Lower shell of a small reflectance sensor that looks at the floor from a school robot. All sizes in mm from the middle of the 20 mm cube that both shells form.
- The cube's underside, z -10, runs 5 above the floor.
- Optical part: 10.2 x 5.8, centred at (0, 2), face at z -9.7, looking down.
- Board: 17.4 square, underside at z 1.3, with solder joints and the optical part below it. This shell carries it.
- Upper shell: meets at z -2.5, 17.8 square inside, walls 1.1 thick. Windows in both x walls, 8 wide, from z -1.45 to 0.7.
- Pupils should see inside.
- Must close by hand and stay closed when dropped.
- Yearly number: 60,000.

The shell does three jobs: it carries the board, frames the optical part and holds the upper shell.

A square spigot, 17.7 mm across, rises from the joint to z 1.3. The board lies on its rim, with about 0.95 mm of overlap all round; the well inside is 15.5 mm square and leaves room for solder. On two sides a barb 7 mm wide stands out 0.45 mm and catches 0.4 mm behind the window's edge. It is flat below, to hold, and slopes above, so that the upper shell slides over it.

The floor is 1.1 mm thick. Its opening leaves 0.15 mm round the optical part, whose face then sits 0.3 mm inside, safe from scratches. Six ribs stand in the well.

I mould it in clear polycarbonate, which is see-through and doesn't crack at the barbs. Slides form the barbs and the square outer sides.

CAD program (FreeCAD, mm):

```python
"""Sensor base."""

import math
import FreeCAD as App
import Part
from FreeCAD import Vector

PITCH = 10
CUBE = 2 * PITCH
EDGE = 0.6  # radius of a block's edges
DRAFT = 0.55
SENSOR_SPLIT = -2.5
SENSOR_WALL = 1.1
SENSOR_LIP = 1.1
SENSOR_BOARD_Z = 1.3
SENSOR_RIBS, LATCH_W, LATCH_Z, BARB = (-5.5, 0, 5.5), 7, (-1.3, 0.4), 0.45
OPTO_AT = (0, 2)
OPTO = (10.2, 5.8, 7)


def about(middle, size):
    return middle - size / 2, middle + size / 2


def outline(x, y, z, corner=0):
    """A rectangle over the spans x and y at height z, with rounded corners if asked."""
    (x0, x1), (y0, y1) = sorted(x), sorted(y)
    if not corner:
        return Part.makePolygon([Vector(x0, y0, z), Vector(x1, y0, z), Vector(x1, y1, z), Vector(x0, y1, z), Vector(x0, y0, z)])
    centres = (
        (x1 - corner, y1 - corner),
        (x0 + corner, y1 - corner),
        (x0 + corner, y0 + corner),
        (x1 - corner, y0 + corner),
    )
    arcs = [
        Part.makeCircle(corner, Vector(cx, cy, z), Vector(0, 0, 1), 90 * i, 90 * (i + 1))
        for i, (cx, cy) in enumerate(centres)
    ]
    edges = []
    for arc, following in zip(arcs, arcs[1:] + arcs[:1]):
        start = arc.valueAt(arc.LastParameter)
        end = following.valueAt(following.FirstParameter)
        edges += [arc, Part.makeLine(start, end)]
    return Part.Wire(edges)


def slab(x, y, z, corner=0, draft=0):
    """A block over the spans x, y and z; draft narrows it from z[0] to z[1]."""
    inset = abs(z[1] - z[0]) * math.tan(math.radians(draft))
    (x0, x1), (y0, y1) = sorted(x), sorted(y)
    start = outline(x, y, z[0], corner)
    end = outline((x0 + inset, x1 - inset), (y0 + inset, y1 - inset), z[1], corner - inset if corner else 0)
    return Part.makeLoft([start, end], True, True)


SENSOR_INSIDE = CUBE - 2 * SENSOR_WALL
SENSOR_SPIGOT = SENSOR_INSIDE - 0.1


def sensor_half(z):
    half = Part.makeBox(CUBE, CUBE, CUBE, Vector(-CUBE / 2, -CUBE / 2, -CUBE / 2))
    half = half.makeFillet(EDGE, half.Edges)
    return half.common(Part.makeBox(2 * CUBE, 2 * CUBE, z[1] - z[0], Vector(-CUBE, -CUBE, z[0])))


def sensor_well():
    inside = about(0, SENSOR_SPIGOT - 2 * SENSOR_LIP)
    return slab(inside, inside, (SENSOR_BOARD_Z, SENSOR_WALL - PITCH), 0.4, DRAFT)


def make_sensor_base():
    lip, floor = SENSOR_SPIGOT, SENSOR_WALL - PITCH
    base = sensor_half((-PITCH, SENSOR_SPLIT))
    base = base.fuse(slab(about(0, lip), about(0, lip), (SENSOR_SPLIT, SENSOR_BOARD_Z), 0.5, DRAFT)).removeSplitter()
    base = base.cut(sensor_well())
    ribs = [slab(about(x, 1.2), (s * 6.8, s * 8.2), (floor, SENSOR_SPLIT), draft=DRAFT) for s in (-1, 1) for x in SENSOR_RIBS]
    base = base.multiFuse(ribs).removeSplitter()

    points = [
        (lip / 2 - 0.3, LATCH_Z[0]),
        (lip / 2 + BARB, LATCH_Z[0]),
        (lip / 2 + BARB, LATCH_Z[0] + 0.5),
        (lip / 2 - 0.3, LATCH_Z[1] + 0.6),
    ]
    profile = Part.makePolygon([Vector(x, -LATCH_W / 2, z) for x, z in points + points[:1]])
    latch = Part.Face(profile).extrude(Vector(0, LATCH_W, 0))
    base = base.multiFuse([latch, latch.mirror(Vector(0, 0, 0), Vector(1, 0, 0))]).removeSplitter()

    window = slab(about(OPTO_AT[0], OPTO[0] + 0.3), about(OPTO_AT[1], OPTO[1] + 0.3), (-PITCH, floor))
    return base.cut(window).removeSplitter()


result = make_sensor_base()
Part.show(result)
```
